- Carries a stepper motor on its machine and holds the front bearing. Datum: mounting face and shaft axis.
- Machine: 86 mm square flange, four 6.5 mm holes on a 69.6 mm square, pilot 73.025 ±0.025 mm by 2 mm high. The plate's bore may be sharp.
- M6 bolt heads, 10 mm across, sit behind the flange.
- Stator: its front face is 14 mm behind the datum; its 48 mm bore (±0.008) is the centring surface. Windings reach 6.5 mm forward of it, between diameters 53 and 78.
- Bearing: 35 × 11 mm, from 2.5 to 13.5 mm behind the datum, its pocket within 0.02 mm position of the bell's own surface that centres in the stator bore. Only its outer ring may touch.
- Shaft: 15 mm at the exit. Rotor: starts 16.4 mm behind the datum.
- Four M4 countersunk screws at (24.5, 38) mm and its quarter turns, heads below the face.
- Loads: 354 N radial, 245 N forward, 3.8 N m; about 100 °C.
- 30,000 a year.

The bearing must share the stator's axis within hundredths, while the rest only has to enclose and carry. So the bell is die-cast in A380 with 0.5 mm of stock where it matters. One chucking then turns the mating face, a 48 mm spigot 1.5 mm high and the 35.008 mm pocket.

The pocket's floor is 2.5 mm thick. Sheared round the pocket's 35 mm wall, 245 N gives about 0.9 N/mm². A 28 mm relief, 0.5 mm deep, keeps the inner ring off it. The shaft hole is 16.5 mm, 0.75 mm clear all round.

The winding room is 10.5 mm deep, which leaves 4 mm over the windings. Behind the 10 mm flange the corners are notched to 29.5 mm from the axis, 0.3 mm clear of the bolt heads.

The mounting face is turned with a 0.3 mm undercut at the pilot's root, so a sharp-edged plate seats flat. Recesses 1.2 mm deep sink the screw heads.

CAD program (build123d, mm):

```python
"""Front bell."""

import math
from build123d import *

FRAME = 86
FLANGE_T, FLANGE_R = 10, 7
MOUNT_PITCH, MOUNT_D = 69.6, 6.5
PILOT_D, PILOT_H = 73.025, 2
PILOT_RUN, PILOT_RUN_W = 0.3, 4  # the tool's run-out at the pilot's root, so that a plate with a sharp bore seats flat
FRONT_L = 14
NOTCH_AT, LOBE_R = 29.5, 5
TIE_X, TIE_Y = NOTCH_AT - LOBE_R, FRAME / 2 - LOBE_R
DISH_D, SHAFT_HOLE_D = 66, 16.5
RECESS_W, RECESS_DEPTH = 10, 1.2
EDGE, CORNER_CHAMFER_D = 0.5, 114
SCREW_D = 4
HEAD_D = 7.5
TIE_HOLE_D = 4.5
BEARING_D = 35
POCKET_D = 35.008
RELIEF_D = 28
FRONT_POCKET_AT, FRONT_RELIEF = 2.5, 0.5
STOCK = 0.5  # left on the faces that are turned
DRAFT_OUT, DRAFT_IN, CAST_R = 1.5, 2.5, 1
ROOM_FLATS, ROOM_CORNERS, ROOM_R = 81, 80, 4  # octagonal room for the coil heads
FRONT_WALL = 3.5
SPIGOT_H, SPIGOT_RUN = 1.5, 0.5
LOBE_CORE_D, LOBE_CORE_DEPTH = 4.5, 9
LEAD_IN = 0.4
BORE_D = 48
SHOE_D = 54
SPIGOT_D = BORE_D  # a transition fit, 0.016 loose to 0.016 tight
TIES = [(TIE_X, TIE_Y), (-TIE_Y, TIE_X), (-TIE_X, -TIE_Y), (TIE_Y, -TIE_X)]
SPARE_LOBES = [(y, x) for x, y in TIES]
MOUNTS = [(x * MOUNT_PITCH / 2, y * MOUNT_PITCH / 2) for x, y in ((1, 1), (-1, 1), (-1, -1), (1, -1))]
UPRIGHT = (Align.CENTER, Align.CENTER, Align.MIN)


def tan(degrees):
    return math.tan(math.radians(degrees))


def section(points):
    """A half section from (radius, z) points, to be revolved about z."""
    with BuildSketch(Plane.XZ) as half:
        Polygon(*points, align=None)
    return half.sketch


def drafted(sketch, z, to, angle):
    """A sketch at height z, extruded to another height with its walls leaning in by the draft angle."""
    way = (0, 0, 1 if to > z else -1)
    solids = []
    for face in sketch.faces():
        with BuildPart() as prism:
            extrude(Pos(0, 0, z) * face, abs(to - z), dir=way)
            draft(prism.faces().filter_by(Plane.XY, reverse=True), Plane((0, 0, z), z_dir=way), angle)
        solids += prism.solids()
    return solids


def body_outline():
    """The square with its corners notched for the heads of the mounting bolts."""
    with BuildSketch() as outline:
        Rectangle(FRAME, 2 * NOTCH_AT)
        Rectangle(2 * NOTCH_AT, FRAME)
        fillet(outline.vertices(), LOBE_R)
    return outline.sketch


def room_outline():
    with BuildSketch() as room:
        Rectangle(ROOM_FLATS, ROOM_FLATS)
        Rectangle(ROOM_CORNERS, ROOM_CORNERS, rotation=45, mode=Mode.INTERSECT)
        fillet(room.vertices(), ROOM_R)
    return room.sketch


def coil_room(depth):
    """What the die's core leaves hollow in a bell, from the mating face (z = 0) down, round the bearing boss."""
    top = SPIGOT_H + STOCK
    with BuildPart() as room:
        add(drafted(room_outline(), STOCK, -depth, DRAFT_IN))
        boss_r = (SPIGOT_D + STOCK) / 2
        revolve(section([(0, top), (boss_r, top), (boss_r + (top + depth) * tan(DRAFT_IN), -depth), (0, -depth)]), Axis.Z, mode=Mode.SUBTRACT)
        fillet(room.edges().group_by(Axis.Z)[0], CAST_R)
    return room.part


def spigot_blank():
    """The bearing boss where it stands above the mating face, as cast."""
    boss_r = (SPIGOT_D + STOCK) / 2
    return section([(0, STOCK), (boss_r + SPIGOT_H * tan(DRAFT_IN), STOCK), (boss_r, STOCK + SPIGOT_H), (0, STOCK + SPIGOT_H)])


def cored_pocket(depth):
    """The bearing pocket as cast, with its stock."""
    top, mouth_r = SPIGOT_H + STOCK, (BEARING_D - STOCK) / 2
    with BuildPart() as pocket:
        with BuildSketch(Plane.XY.offset(top)):
            Circle(mouth_r)
        extrude(amount=STOCK - depth - top, taper=DRAFT_IN)
        fillet(pocket.edges().sort_by(Axis.Z)[0], CAST_R)
    return pocket.part


def pocket_relief(depth, to):
    """The cast hollow in a pocket's floor that clears the inner ring."""
    with BuildPart() as relief:
        with BuildSketch(Plane.XY.offset(STOCK - depth)):
            Circle(RELIEF_D / 2)
        extrude(amount=depth - STOCK - to, taper=4 * DRAFT_IN)
        fillet(relief.edges().sort_by(Axis.Z)[0], 0.6)
    return relief.part


def lobe_core(d):
    """The die's pin that keeps a corner lobe from being a lump."""
    r = d / 2
    return section([(0, STOCK), (r, STOCK), (r - (LOBE_CORE_DEPTH + STOCK) * tan(DRAFT_IN + 0.5), -LOBE_CORE_DEPTH), (0, -LOBE_CORE_DEPTH)])


def inner_turning(depth):
    """What one chucking takes off a bell: mating face, spigot (it centres in the stator's bore) and bearing pocket (6202)."""
    spigot_r, pocket_r, clear = SPIGOT_D / 2, POCKET_D / 2, SPIGOT_H + 2 * STOCK
    return section([(0, clear), (FRAME, clear), (FRAME, 0), (SHOE_D / 2, 0), (SHOE_D / 2, -SPIGOT_RUN), (spigot_r, -SPIGOT_RUN),
                    (spigot_r, SPIGOT_H - LEAD_IN), (spigot_r - LEAD_IN, SPIGOT_H), (pocket_r + LEAD_IN, SPIGOT_H),
                    (pocket_r, SPIGOT_H - LEAD_IN), (pocket_r, -depth), (0, -depth)])


FRONT_INSIDE = Pos(0, 0, -FRONT_L) * Rot(0, 180, 0)  # the front bell's mating face, z toward the stack


def front_bell_casting():
    """Origin on the mounting face. The die parts at the back of the flange."""
    pocket_depth = FRONT_L - FRONT_POCKET_AT
    with BuildPart() as casting:
        with BuildSketch(mode=Mode.PRIVATE) as flange:
            RectangleRounded(FRAME, FRAME, FLANGE_R)
        add(drafted(flange.sketch, -FLANGE_T, STOCK, DRAFT_OUT))
        add(drafted(body_outline(), -FLANGE_T, -FRONT_L - STOCK, DRAFT_OUT))
        rim_r, rim_top = PILOT_D / 2 + STOCK, PILOT_H + STOCK
        revolve(section([(0, STOCK), (rim_r + 0.2, STOCK), (rim_r, rim_top), (0, rim_top)]), Axis.Z)
        fillet(casting.faces().filter_by(Plane.XY).sort_by(Axis.Z)[-2].inner_wires()[0].edges(), CAST_R)
        with BuildPart(mode=Mode.SUBTRACT) as dish:
            with BuildSketch(Plane.XY.offset(rim_top)):
                Circle(DISH_D / 2)
            extrude(amount=-rim_top, taper=4 * DRAFT_IN)
            fillet(dish.edges().sort_by(Axis.Z)[0], CAST_R)
        # Screw recesses, open to the flange's edge
        with BuildSketch(mode=Mode.PRIVATE) as recesses:
            with PolarLocations(0, len(TIES)):
                with Locations((TIE_X, TIE_Y + RECESS_W / 2)):
                    SlotOverall(2 * RECESS_W, RECESS_W, rotation=90)
        add(drafted(recesses.sketch, STOCK, -RECESS_DEPTH, 3 * DRAFT_IN), mode=Mode.SUBTRACT)
        # Inside
        add(FRONT_INSIDE * coil_room(FRONT_L - FRONT_WALL), mode=Mode.SUBTRACT)
        revolve(FRONT_INSIDE * spigot_blank(), Axis.Z)
        add(FRONT_INSIDE * cored_pocket(pocket_depth), mode=Mode.SUBTRACT)
        for x, y in TIES + SPARE_LOBES:
            pin = Pos(x, y) * FRONT_INSIDE * lobe_core(LOBE_CORE_D if (x, y) in SPARE_LOBES else SCREW_D)
            revolve(pin, Axis((x, y, 0), (0, 0, 1)), mode=Mode.SUBTRACT)
        add(FRONT_INSIDE * pocket_relief(pocket_depth, pocket_depth + FRONT_RELIEF), mode=Mode.SUBTRACT)
        # Cored leads for the shaft hole and the mounting holes
        with Locations((0, 0, FRONT_RELIEF - FRONT_POCKET_AT)):
            Cone(SHAFT_HOLE_D / 2 - STOCK, SHAFT_HOLE_D / 2 - STOCK / 2, FRONT_POCKET_AT - FRONT_RELIEF, align=UPRIGHT, mode=Mode.SUBTRACT)
        with Locations(*[(x, y, -FLANGE_T) for x, y in MOUNTS]):
            Cone(MOUNT_D / 2 - 1.6 * STOCK, MOUNT_D / 2 - STOCK / 2, FLANGE_T + STOCK, align=UPRIGHT, mode=Mode.SUBTRACT)
    return casting.part


pilot_r, corner_r, clear = PILOT_D / 2, CORNER_CHAMFER_D / 2, PILOT_H + 2 * STOCK
with BuildPart() as bell:
    add(front_bell_casting())
    # NEMA 34 mounting face and pilot; the same cut undercuts the pilot's root and breaks the flange's corners
    revolve(section([(0, clear), (corner_r + 3, clear), (corner_r + 3, -3), (corner_r, 0),
                     (pilot_r + PILOT_RUN_W, 0), (pilot_r + EDGE, -PILOT_RUN), (pilot_r, -PILOT_RUN),
                     (pilot_r, PILOT_H - EDGE), (pilot_r - EDGE, PILOT_H), (0, PILOT_H)]), Axis.Z, mode=Mode.SUBTRACT)
    revolve(FRONT_INSIDE * inner_turning(FRONT_L - FRONT_POCKET_AT), Axis.Z, mode=Mode.SUBTRACT)
    Hole(SHAFT_HOLE_D / 2)
    with Locations(*MOUNTS):
        CounterSinkHole(MOUNT_D / 2, MOUNT_D / 2 + EDGE, counter_sink_angle=90)
    with Locations(*[(x, y, -RECESS_DEPTH) for x, y in TIES]):
        CounterSinkHole(TIE_HOLE_D / 2, HEAD_D / 2, counter_sink_angle=90)

result = bell.part
```
